Inside the rear edge of a 1 mm aluminium shell, something must let twelve M4 screws pull that shell against the flange and bulkhead behind it, so that the hull bends as one tube. The shell's inside radius there is 380.3 mm. The screws come from the rear on 367.5 mm radius, every 30° from 15°, and can't be held by a spanner in front. Between them, at 30° and every 60° on, stand six screw heads of 7.6 mm on the same radius, which must stay clear. The joint carries up to 60 N m of bending. Indoors, two a year; the shell is anodised after this part is fixed in it.

The shell can be welded, so I use a flat hoop of the same alloy, 5052-H32, 1.5 mm thick, laser-cut and stitch-welded inside the edge. Its outer radius is 380.2 mm, which leaves 0.1 mm for the weld.

The hoop is only 8 mm wide, so its inner edge at 372.2 mm passes 0.9 mm outside the six screw heads. At each tie a lobe of 8 mm radius reaches inward round a 5.4 mm hole. A clinch nut is pressed in after anodising, so nobody has to hold it.

The worst screw pulls 2 × 60 / (12 × 0.3675) = 27 N. Taken 12.7 mm from the weld on a strip only 16 mm wide, that is 57 MPa, below even the roughly 90 MPa yield of the alloy softened by welding. Fillets of 4 mm blend the lobes into the hoop.

The model, in build123d:

```python
"""Bay tie ring."""

import math
from build123d import *

BULKHEADS = {"rear": (0, 404, 15, 3), "middle": (271, 375, 15, 3), "fore": (670, 337, 15, 3), "neck": (826, 293, 20, 4)}
SKIN = 1
BAY_CONE = ((380, 280), (342.7, 654))
TIES = 12
TIE_RING_W = 8
TIE_LOBE_R = 8
TIE_BLEND_R = 4
HULL_FLANGE_T = 1.5
WELD_GAP = 0.1
CLINCH_HOLE = {3: 4.2, 4: 5.4, 6: 8.7}


def cos(a):
    return math.cos(math.radians(a))


def at(s, angle=0, r=0):
    return Rot(0, 0, angle) * Pos(r, 0, s)


def around(count, first=0):
    return [first + k * 360 / count for k in range(count)]


def lean(cone):
    (r0, s0), (r1, s1) = cone
    return math.degrees(math.atan2(r0 - r1, s1 - s0))


def over(cone, s, lift=0):
    """The radius that lies so far over the skin of a cone."""
    (r0, s0), (r1, s1) = cone
    return r0 + (r1 - r0) * (s - s0) / (s1 - s0) + (SKIN + lift) / cos(lean(cone))


def front_of(bulkhead):
    return BULKHEADS[bulkhead][0] + BULKHEADS[bulkhead][3]


def screw_circle(bulkhead):
    return BULKHEADS[bulkhead][1] - BULKHEADS[bulkhead][2] / 2


def on_rim(bulkhead, s, angles):
    return [at(s, a, screw_circle(bulkhead)) for a in angles]


TIE_ANGLES = around(TIES, 180 / TIES)
TIE_S = {"rear": front_of("rear"), "middle": front_of("middle") + HULL_FLANGE_T, "fore": front_of("fore") + HULL_FLANGE_T}
CUT = Mode.SUBTRACT
STANDING = (Align.CENTER, Align.CENTER, Align.MIN)


def pegs(places, d, z0, z1, mode=Mode.ADD):
    with Locations(*[place * Pos(0, 0, z0) for place in places]):
        Cylinder(d / 2, z1 - z0, align=STANDING, mode=mode)


bulkhead_name = "middle"
shell_r = over(BAY_CONE, TIE_S["middle"] + HULL_FLANGE_T, -SKIN)

radius, nuts = shell_r - WELD_GAP, on_rim(bulkhead_name, 0, TIE_ANGLES)
with BuildSketch() as opening:
    Circle(radius - TIE_RING_W)
    with Locations(*nuts):
        Circle(TIE_LOBE_R, mode=CUT)
        Rectangle(TIE_RING_W, 2 * TIE_LOBE_R, align=(Align.MIN, Align.CENTER), mode=CUT)
    corners = opening.vertices().filter_by(lambda v: abs(math.hypot(v.X, v.Y) - radius + TIE_RING_W) < 0.01 and abs(v.Y) > 1)
    fillet(corners, TIE_BLEND_R)
with BuildPart() as hoop:
    with BuildSketch():
        Circle(radius)
        add(opening.sketch, mode=CUT)
    extrude(amount=HULL_FLANGE_T)
    pegs(nuts, CLINCH_HOLE[4], 0, HULL_FLANGE_T, CUT)

result = hoop.part
```
